One free-running wheel serves as road wheel, idler and top roller on a small tracked robot, ten to a robot and 20,000 a year.

It turns on a shielded 626 ball bearing, 19 outside and 6 wide. Take the bearing's outboard face as datum, in mm. A fixed spacer, 10 in diameter, runs inboard from the bearing's inner ring and must not be touched. A fixed collar of 9.5 stands on the outboard side.

The track's flat inner surface passes 19 from the axle's centre. Its guide horns leave a channel from 1.5 outboard to 10.5 inboard of the datum, and the wheel should have play to both.

The worst load is 55 N, radial, from track tension at the idler. The bearing must stay in place under side knocks without extra pieces. Expect dust and changing humidity.

At 20,000 a year a mould pays, and PA6 is tough and springy enough to hold the bearing by itself. The wheel is 38 mm in diameter and 10 mm wide, which leaves 1 mm to the horns on each side.

The bearing's seat is 18.8 mm, a 0.2 mm press fit that strains the nylon about 1%. A shoulder stops the bearing at the back. At the front it snaps behind a bead that overlaps it by 0.3 mm all round, so no ring or glue is needed.

The back is a closed 2 mm wall with an 11 mm hole, which clears the spacer by almost 0.5 mm.

Six arc pockets, 8 mm deep, keep the section from becoming one thick lump. They also help the moulding: once the blades that form them have been drawn, the hub can swell outward and the bead strips off its core. Tread and pockets have 1 degree of draft.

The part in OpenSCAD (millimetres):

```openscad
// Wheel. Outer face on z = 0, closed back below. The brief's datum, the bearing's outboard face, lies on z = -0.5.

$fn = 96;
eps = 0.01;

BEARING_D = 19;
BEARING_W = 6;
WHEEL_D = 38;
WHEEL_W = 10;
WHEEL_WALL = 2;
WHEEL_EDGE = 0.5;
SEAT_GRIP = 0.2;  // press fit of the bearing, 1% of strain in the nylon
BEAD_H = 0.5;  // the bearing snaps in behind a bead
BEAD_OVER = 0.3;
BEAD_LAND = 0.2;
SHOULDER_D = 17;
WHEEL_HOLE = 11;
POCKETS = 6;
POCKET_R = 14.3;
POCKET_W = 4;
POCKET_ARC = 36;
DRAFT = 1;
FILLET_STEPS = 12;

lean = tan(DRAFT);
depth = WHEEL_W - WHEEL_WALL;
rim = WHEEL_D / 2;
seat = (BEARING_D - SEAT_GRIP) / 2;
back_rim = rim - (WHEEL_W - 2 * WHEEL_EDGE) * lean;
bead = BEARING_D / 2 - BEAD_OVER;
shoulder = BEAD_H + BEARING_W;

// Arc from a drafted wall down to the floor; x is where the two would meet.
function floor_fillet(x) =
    let (middle = x + WHEEL_EDGE * (lean - 1 / cos(DRAFT)))
    [for (i = [0 : FILLET_STEPS])
        let (a = -DRAFT - (90 - DRAFT) * i / FILLET_STEPS)
        [middle + WHEEL_EDGE * cos(a), WHEEL_EDGE - depth + WHEEL_EDGE * sin(a)]];

module pocket_half() {
    polygon([
        [0, eps],
        [POCKET_W / 2 + eps * lean, eps],
        each floor_fillet(POCKET_W / 2 - depth * lean),
        [0, -depth]
    ]);
}

module wheel_pocket() {
    rotate_extrude(angle = POCKET_ARC)
        translate([POCKET_R, 0]) {
            pocket_half();
            mirror([1, 0]) pocket_half();
        }
    // round ends
    for (a = [0, POCKET_ARC])
        rotate(a) translate([POCKET_R, 0, 0])
            rotate_extrude() pocket_half();
}

module wheel_pockets() {
    for (k = [0 : POCKETS - 1])
        rotate(k * 360 / POCKETS) wheel_pocket();
}

module wheel() {
    difference() {
        rotate_extrude()
            polygon([
                [BEARING_D / 2, 0],
                [bead, BEAD_LAND - BEAD_H],
                [bead, -BEAD_H],
                [seat, bead - seat - BEAD_H],
                [seat, -shoulder],
                [SHOULDER_D / 2, -shoulder],
                each floor_fillet(SHOULDER_D / 2 - (depth - shoulder) * lean),
                [WHEEL_HOLE / 2, -depth],
                [WHEEL_HOLE / 2 - WHEEL_WALL * lean, -WHEEL_W],
                [back_rim - WHEEL_EDGE, -WHEEL_W],
                [back_rim, WHEEL_EDGE - WHEEL_W],
                [rim, -WHEEL_EDGE],
                [rim - WHEEL_EDGE, 0]
            ]);
        wheel_pockets();
    }
}

wheel();
```
